This part closes a 125.5 x 41 mm window in a circuit breaker's front around two setting dials, over live circuits, and carries a clear flap that opens by finger and can be sealed with wire; 10,000 are needed a year. From the window's lower left corner, with heights from the tops of four support posts, it meets 9.5 mm dials at (28, 21) and (96, 21), and 3 mm pegs at (9, 33) and (115, 33). The flap has 2.4 mm hinge pins at (44, 2.9) and (84, 2.9), 6.4 high, a catch ledge at (28, 38.7), 8.4 high, and a 7.4 x 3.4 mm opening for the seal at (65.5, 35), while the surrounding cover's inner face is 6.5 mm high and its outer face 9 mm. Two tongues of this cover reach over the hinge pins, with their undersides 7.8 mm high, and a finger notch through it, 15 mm wide and centred 63.5 mm across, runs 5.5 mm up from the window's upper edge.

Hinge seats, a spring catch and a seal point in one piece call for injection moulding, and live circuits below call for a flame-retardant grade. Polycarbonate also bends well enough for the catch.

The floor is 2 mm thick and rests on the posts. On three sides a rim reaches under the cover and rises 6.5 mm to its inner face, so the lid is trapped without screws. The rim ends 1.8 mm above the window, but the finger notch 5.5 mm above it. A straight rim would leave a slot of 15 x 3.7 mm open into the breaker there, which stops a finger but not a screwdriver. So floor and rim step out round the notch, to 48.3 mm up, from 54.2 to 72.8 mm across. Holes of 3.3 mm locate it on the pegs, and 10 mm holes pass the dials. The raised pad below the left dial ends 13 mm up. If it ended at 15 mm, the dial's lower left tick would run 1.35 mm under it, where a straight-pull mould can't form it.

The catch needs length, so it starts in a well 3 mm below the post tops. That gives 11.5 mm up to the barb. At 1.35 mm thick, a 1 mm push strains it by 1.5 × 1.35 × 1 / 11.5² = 1.5%, which polycarbonate stands. Openings under the barb and the staple let straight cores form them. The hinge saddles are open slots, 2.6 mm wide, into which the pins drop, and the cover's tongues keep them there.

CAD program (build123d, mm):

```python
"""Trip unit lid.

X runs to the right, Y up and Z to the front. The window's lower left corner is at (-41, -102), and the post tops are at Z = 101.
"""

from build123d import *

CUT = Mode.SUBTRACT
DRAFT = 0.6
FRONT = 110
WALL = 2.5
WINDOW = (-41, 84.5, -102, -61)
NOTCH = (15, 30, -62, -55.5)  # the cover's finger notch, from just inside the window
LID_Z = 101
DIALS = [(-13, -81), (55, -81)]
WELL_Z = 98
BARB_Z = 109.5
HINGES, HINGE_Y, HINGE_Z, SEAL_EYE, FLAP_CATCH = (3, 43), -99.1, 107.4, (24.5, -67), (-13, -63.2)
LID_PEGS = [(-32, -69), (74, -69)]


def outline(corners):
    """A face from corners (x, y), or (x, y, radius), in either order."""
    if sum(a[0] * b[1] - a[1] * b[0] for a, b in zip(corners, corners[1:] + corners[:1])) < 0:
        corners = corners[::-1]
    with BuildSketch(mode=Mode.PRIVATE) as sketch:
        Polygon(*[c[:2] for c in corners], align=None)
        for x, y, *radius in corners:
            if radius:
                fillet(sketch.vertices().sort_by_distance((x, y, 0))[0], radius[0])
    return sketch.face()


def rectangle(x0, x1, y0, y1, *radius):
    return outline([(x, y, *radius) for x, y in ((x0, y0), (x1, y0), (x1, y1), (x0, y1))])


def drafted(faces, z0, z1, mode=Mode.ADD, draft=DRAFT):
    """Extrudes faces from z0 to z1, narrowing as they go."""
    solid = extrude(faces, abs(z1 - z0), dir=(0, 0, 1), taper=draft, mode=Mode.PRIVATE)
    add((solid if z1 > z0 else solid.mirror(Plane.XY)).moved(Location((0, 0, z0))), mode=mode)


def block(x0, x1, y0, y1, z0, z1, mode=Mode.ADD, draft=DRAFT):
    drafted(rectangle(x0, x1, y0, y1), z0, z1, mode, draft)


def rounds(points, d, z0, z1, mode=Mode.ADD, draft=DRAFT):
    """Round bosses or holes, d across at z0."""
    with BuildSketch(mode=Mode.PRIVATE) as sketch:
        with Locations(*points):
            Circle(d / 2)
    drafted(sketch.faces(), z0, z1, mode, draft)


x0, x1, y0, y1 = WINDOW
top = LID_Z + 2
with BuildPart() as lid:
    block(x0 + 0.2, x1 + 1.8, y0 - 1.7, y1 + 1.8, LID_Z, FRONT - WALL)
    block(NOTCH[0] - 1.8, NOTCH[1] + 1.8, NOTCH[2], NOTCH[3] + 1.8, LID_Z, FRONT - WALL)  # floor and rim step out round the notch
    block(x0 + 0.3, x0 + 4, y0 + 0.3, y1 - 0.3, FRONT - WALL, FRONT)
    block(x0 + 4, x1, y0, y1, FRONT - WALL, top, CUT)
    block(*NOTCH, FRONT - WALL, top, CUT)
    block(x0 + 3, -10, -97, -89, top, top + 1.5)  # pad, clear of the dial's ticks
    block(x0 + 1.6, x0 + 2.8, y0 + 1, y1 - 1, LID_Z, FRONT - 1.8, CUT)  # cored
    with Locations(FLAP_CATCH):  # the flap's catch springs from a well with a window for its core
        block(-6, 6, -3.2, 4, LID_Z, WELL_Z - 2)
        block(-4.2, 4.2, 1, 5, FRONT - WALL, top, CUT)
        block(-4.2, 4.2, -1.5, 2.6, top, WELL_Z, CUT)
        block(-3, 3, -1.4, 0.15, WELL_Z - 2, WELL_Z, CUT, 0)
    with BuildSketch(Plane.YZ.shift_origin((0, FLAP_CATCH[1], 0)).offset(FLAP_CATCH[0])):
        Polygon((0.15, WELL_Z), (1.5, WELL_Z), (1.05, BARB_Z + 1), (0.2, BARB_Z + 1), (-0.6, BARB_Z + 0.2), (-0.6, BARB_Z), (0, BARB_Z), align=None)
    extrude(amount=3, both=True)
    with Locations(*[(x, HINGE_Y) for x in HINGES]):  # saddles of the flap's pins
        block(-2.5, 2.5, -3.2, 2.6, top, FRONT - WALL)
        block(-2.5, 2.5, -2.6, 2.6, FRONT - WALL, HINGE_Z + 1.2)
        block(-3, 3, -1.3, 1.3, HINGE_Z + 1.2, HINGE_Z - 1.3, CUT)
        block(-1.1, 1.1, -2.5, 1.2, LID_Z, HINGE_Z - 3, CUT)
    with Locations(SEAL_EYE):  # staple for the seal's wire
        block(-3.2, 3.2, -1, 1, top, FRONT)
        block(-1.5, 1.5, -1.2, 1.2, LID_Z, FRONT - 1.6, CUT)
    rounds(DIALS, 10, top, LID_Z, CUT)
    rounds(LID_PEGS, 3.3, top, LID_Z, CUT)
    with BuildSketch(Plane.XY.offset(top)):  # ticks of the dials
        with Locations(*DIALS):
            with PolarLocations(7.2, 7, -60, 350):
                Rectangle(2, 1)
    extrude(amount=-0.3, mode=CUT)

result = lid.part
```
